- Outer cover on the nose of a radio-controlled robot. It also carries the stop button and the power button.
- Datum: the knee, where the nose starts to slope. From there the frame runs 303 mm up a slope of 50 degrees, then stands upright for 60 mm up to the deck. It is 460 mm wide.
- Below the knee another flat cover begins, 2 mm down.
- Four M5 rivet nuts hold it, 200 mm either side of the middle, 50 and 250 mm up the slope. Their flanges keep it 1 mm off the frame.
- A watertight steel wall lies right behind, so the cover need not seal, save at the buttons. There a sponge ring, 22 mm inside, 36 mm outside and 1.5 mm thick, is squeezed into the 1 mm between cover and wall, and the button's own seal lies on the cover's front.
- Both buttons fit 22.3 mm holes, 60 mm either side of the middle and 263 mm up the slope, and clamp cover and wall together.
- Hands touch its edges. Outdoors, painted. 60 a year.

The wall behind does the sealing but for its two button holes, so this is a skin that need only be light and stay flat. Round those holes both its faces carry a seal and must be smooth. In 3 mm 5052 it weighs about 1.2 kg; steel would be nearly three times that. The alloy bends without cracking and stands wet weather under paint.

One bend of 40 degrees turns the slope into an upright strip 35 mm high, which hides most of the beam and stays clear of the deck. The width is 458 mm, 1 mm inside the frame on each side.

The four screw holes are 7 mm, which leaves an M5 screw 1 mm each way. They need it: the buttons fix the cover to the wall, and a welded frame can put its rivet nuts 1 mm out, where a 5.5 mm hole would give only 0.25 mm. A 15 mm washer under each screw head covers the wider hole. Two 3 mm slits, 174 mm either side of the middle, run from 66 mm below the bend out through the strip's top edge. The front edges get a 0.5 mm chamfer for hands. At sixty a year a laser and a press brake need no tool of its own.

The part in CadQuery (millimetres):

```python
"""Sloped panel, with the slope laid flat: y runs up it from the knee, and z = 0 is the back face, 1 mm off the frame."""

from math import cos, radians, sin, tan
import cadquery as cq

HALF_W = 230
TOP_Z = 834
NOSE_Y = -625
RAIL_W = 60
BEAM_H = 60
HEAD_Y = -430
SLOPE = 50
RAIL_X = HALF_W - RAIL_W / 2
HEAD_Z = TOP_Z - BEAM_H
KNEE_Z = HEAD_Z - (HEAD_Y - NOSE_Y) * tan(radians(SLOPE))
SLOPE_L, MITRE = (HEAD_Z - KNEE_Z) / sin(radians(SLOPE)), (90 - SLOPE) / 2
PANEL_T = 3
PANEL_GAP = 1
STRIP_Z = 809
EDGE_BREAK = 0.5  # on the cut edges that a hand meets, of pieces too large to tumble
SLIT_X, SLIT_W, SLIT_L, BUTTON_X, BUTTON_DROP, BUTTON_HOLE = 174, 3, 66, 60, 40, 22.3
SLOPE_SCREWS = (50, 250)
SLOPE_HOLES = [(s * RAIL_X, up) for s in (-1, 1) for up in SLOPE_SCREWS]


def polar(r, angle):
    return r * cos(radians(angle)), r * sin(radians(angle))


PANEL_HALF, PANEL_CORNER = HALF_W - 1, SLOPE_L - PANEL_GAP * tan(radians(MITRE))
INNER_CORNER = PANEL_CORNER - PANEL_T * tan(radians(MITRE))
BUTTONS = [(s * BUTTON_X, SLOPE_L - BUTTON_DROP) for s in (1, -1)]

# the bent sheet
part = (
    cq.Workplane("YZ")
    .moveTo(-2, 0)
    .lineTo(PANEL_CORNER, 0)
    .line(*polar(STRIP_Z - HEAD_Z, 2 * MITRE))
    .line(*polar(PANEL_T, 2 * MITRE + 90))
    .lineTo(INNER_CORNER, PANEL_T)
    .lineTo(-2, PANEL_T)
    .close()
    .extrude(PANEL_HALF, both=True)
)
part = part.edges(cq.selectors.NearestToPointSelector((0, PANEL_CORNER, 0))).fillet(2 * PANEL_T)
part = part.edges(cq.selectors.NearestToPointSelector((0, INNER_CORNER, PANEL_T))).fillet(PANEL_T)

# slits through the bend and the strip
part = part.cut(
    cq.Workplane("XY")
    .pushPoints([(s * SLIT_X, PANEL_CORNER) for s in (-1, 1)])
    .box(SLIT_W, 2 * SLIT_L, 2 * SLIT_L)
)

# the outline of the front, without the lines where the bend meets the flats
part = (
    part.faces()
    .filter(lambda f: f.normalAt().z > cos(radians(2 * MITRE + 1)))
    .edges()
    .filter(lambda e: e.geomType() == "CIRCLE" or abs(e.Center().y - PANEL_CORNER) > PANEL_T)
    .chamfer(EDGE_BREAK)
)

part = part.cut(
    # wide, for rivet nuts in a welded frame; a 15 mm washer goes under each M5 head
    cq.Workplane("XY").pushPoints(SLOPE_HOLES).circle(7 / 2).extrude(PANEL_T)
)
part = part.cut(cq.Workplane("XY").pushPoints(BUTTONS).circle(BUTTON_HOLE / 2).extrude(PANEL_T))

result = part
```
